- Filling point for one air circuit of an isolation table, used with a tyre hand pump. Datum: the outer face of a steel wall.
- Wall: 2.3 thick plus paint, with a 10.5 hole. The stem must stay put while a pump chuck is pushed on and off.
- The mouth must stand 40 ahead of the datum, to bring the chuck clear of a table top.
- Mouth: ISO 4570 8V1 outside for chuck and cap, 5V1 inside for a standard tyre valve core with its conical seat.
- Behind the wall: a straight M5 tube fitting, thread 4 long, sealed by a flat gasket.
- Neighbouring stems stand 36 away on either side.
- Air up to 4 bar; 600 a year.

Two standard threads, a core seat and a tube port have to lie on one axis, so this is a lathe part. Free-cutting brass suits the fine threads and the smooth sealing cone. Hexagon bar, 14.3 mm across flats, gives a spanner grip along the first 27 mm and a shoulder that bears on the wall.

Behind the shoulder, an M10 x 1 thread 9 mm long passes the wall and leaves room for a thin nut. Its end face is flat for the fitting's gasket, with an M5 thread 6 mm deep.

The front 13 mm carries the 8V1 thread. Inside, the core's thread leads to a cone that narrows to a 3.9 mm throat, where the core seals. Both outside threads start from a 1.5 mm relief, so the tool can run out and the nut can reach the wall.

The part in CadQuery (millimetres):

```python
"""Valve stem."""

import math

import cadquery as cq

M5 = (5, 0.8, 4.2)
M10 = (10, 1, 9)
V8, V5 = (7.7, 0.794, 6.9), (5.2, 0.706, 4.6)  # ISO 4570 8V1 for pump and cap, 5V1 for the core
EDGE = 0.5  # chamfer on turned edges
STEM_AF, STEM_HEX, STEM_PANEL, STEM_L = 9 / 16 * 25.4, 27, 9, 40
RELIEF = 1.5  # width of thread reliefs
CORE_TAPPED, CORE_SEAT, CORE_TAPER, STEM_BORE = 7.8, 9.2, 2.3, 3.9  # ISO 20562 core chamber: 17 degree seat and throat
PORT_TAPPED = 6
PORT_DRILLED = 16
FLIP = (0, 0, 0), (1, 0, 0), 180


def tapped_hole(thread, tapped, drilled):
    """The room of a blind tapped hole, from z = 0 down."""
    drill = cq.Workplane("XY").circle(thread[2] / 2).extrude(-drilled)
    return cq.Workplane("XY").circle(thread[0] / 2).extrude(-tapped).union(drill)


def hexagon(flats, height):
    return cq.Workplane("XY").polygon(6, flats / math.cos(math.pi / 6)).extrude(height)


def neck(thread):
    """Diameter of a thread's relief, just under its root."""
    return round(thread[0] - 1.4 * thread[1], 1)


def stud(thread, length):
    """An outside thread with its relief at z = 0 and a chamfered tip."""
    return (
        cq.Workplane("XY")
        .circle(neck(thread) / 2)
        .extrude(RELIEF)
        .faces(">Z")
        .workplane()
        .circle(thread[0] / 2)
        .extrude(length - RELIEF)
        .faces(">Z")
        .edges()
        .chamfer(EDGE)
    )


seat = cq.Solid.makeCone(
    STEM_BORE / 2, V5[2] / 2, CORE_TAPER, pnt=cq.Vector(0, 0, STEM_L - CORE_SEAT - CORE_TAPER)
)

stem = (
    hexagon(STEM_AF, STEM_HEX)
    .union(stud(M10, STEM_PANEL).rotate(*FLIP))
    .union(stud(V8, STEM_L - STEM_HEX).translate((0, 0, STEM_HEX)))
    .faces(">Z")
    .workplane()
    .hole(STEM_BORE)
    .cut(tapped_hole(V5, CORE_TAPPED, CORE_SEAT).translate((0, 0, STEM_L)))
    .cut(cq.Workplane(obj=seat))
    .cut(tapped_hole(M5, PORT_TAPPED, PORT_DRILLED).rotate(*FLIP).translate((0, 0, -STEM_PANEL)))
)

result = stem
```
